A video processor in a closed plastic robot gives off 0.5 W, and we want that heat led to the side walls, away from the battery. Please design the piece that does it; 40,000 a year.

Zero is the processor's top, which is 10 mm square and lies 24.5 mm above the wheel axle. It carries a soft pad, 2 mm thick when free, 3 W/mK, to be squeezed to 1.5 mm. The chip's middle is 7 mm ahead of the axle.

The walls are upright discs of 40 mm radius about the axle, with inner faces 30.8 mm apart. Each has a clear hole for a 2 mm thread-forming screw, driven from outside, 8.3 mm up. The left hole is 6.3 mm behind the axle, the right one 6.3 mm ahead. The walls' tops are otherwise free, and would gain from being tied together.

A channel does both jobs: its base lies on the pad and its two flanges lie flat on the walls. It is 30.8 mm wide, and screwing it to the walls ties their tops together.

The pad costs 0.5 W × 1.5 mm / (3 W/mK × 100 mm²) = 2.5 K. In 1.5 mm aluminium, 34 mm long, the way out to each wall adds only about half a kelvin, so thicker sheet would gain little.

The flanges are 10 mm high, which takes in the screws 6.8 mm above the base's underside. At the flanges' top edge the round walls are just under 35 mm long, hence the 34 mm length. The corners are rounded by 2 mm.

The screws form their own thread in 1.6 mm holes. Alloy 5052-H32 folds well at a 1.5 mm inside radius. A progressive die pierces, notches and folds the part, guided by a 3 mm pilot hole, and tumbling removes burrs that would hold its flanges off the walls.

The part in OpenSCAD (millimetres):

```openscad
/* Heat spreader. A channel that leads the processor's heat to both side walls, and ties their tops together.

Zero is the base's underside, straight above the axle's middle and 1.5 mm above the processor's top; x points left, y to the rear and z up.
*/

$fn = 96;

PLATE_IN = 15.4;
PILOT = 1.6;
BOARD_T = 1.6;
MAIN_Z = 22;
PROCESSOR_H = 0.9;
PAD_GAP = 1.5;
SPREADER_L = 34;
SPREADER_H = 10;
SPREADER_T = 1.5;
SPREADER_R = 2;
SPREADER_PILOT = 3;
SPREADER_SCREW = [6.3, 32.8];
SPREADER_Z = MAIN_Z + BOARD_T + PROCESSOR_H + PAD_GAP;
eps = 0.01;

// Rounded rectangle, centred on x and standing on y = 0
module rounded(size, r) {
    offset(r = r) offset(delta = -r)
        translate([-size[0] / 2, 0]) square(size);
}

// Channel across x, with walls taller than the part
module section() {
    difference() {
        rounded([2 * PLATE_IN, 2 * SPREADER_H], 2 * SPREADER_T);
        translate([0, SPREADER_T])
            rounded([2 * (PLATE_IN - SPREADER_T), 2 * SPREADER_H], SPREADER_T);
    }
}

// Outline seen along x, with the walls' rounded top corners
module side() {
    hull() {
        translate([-SPREADER_L / 2, -eps]) square([SPREADER_L, SPREADER_H / 2]);
        for (y = [-1, 1])
            translate([y * (SPREADER_L / 2 - SPREADER_R), SPREADER_H - SPREADER_R])
                circle(SPREADER_R);
    }
}

module spreader() {
    difference() {
        intersection() {
            rotate([90, 0, 0])
                linear_extrude(SPREADER_L + 2, center = true) section();
            rotate([90, 0, 90])
                linear_extrude(2 * PLATE_IN + 2, center = true) side();
        }
        translate([0, 0, -1])
            cylinder(d = SPREADER_PILOT, h = SPREADER_T + 2);
        for (a = [0, 180])
            rotate([0, 0, a])
                translate([PLATE_IN, SPREADER_SCREW[0], SPREADER_SCREW[1] - SPREADER_Z])
                    rotate([0, 90, 0])
                        cylinder(d = PILOT, h = 3 * SPREADER_T, center = true);
    }
}

spreader();
```
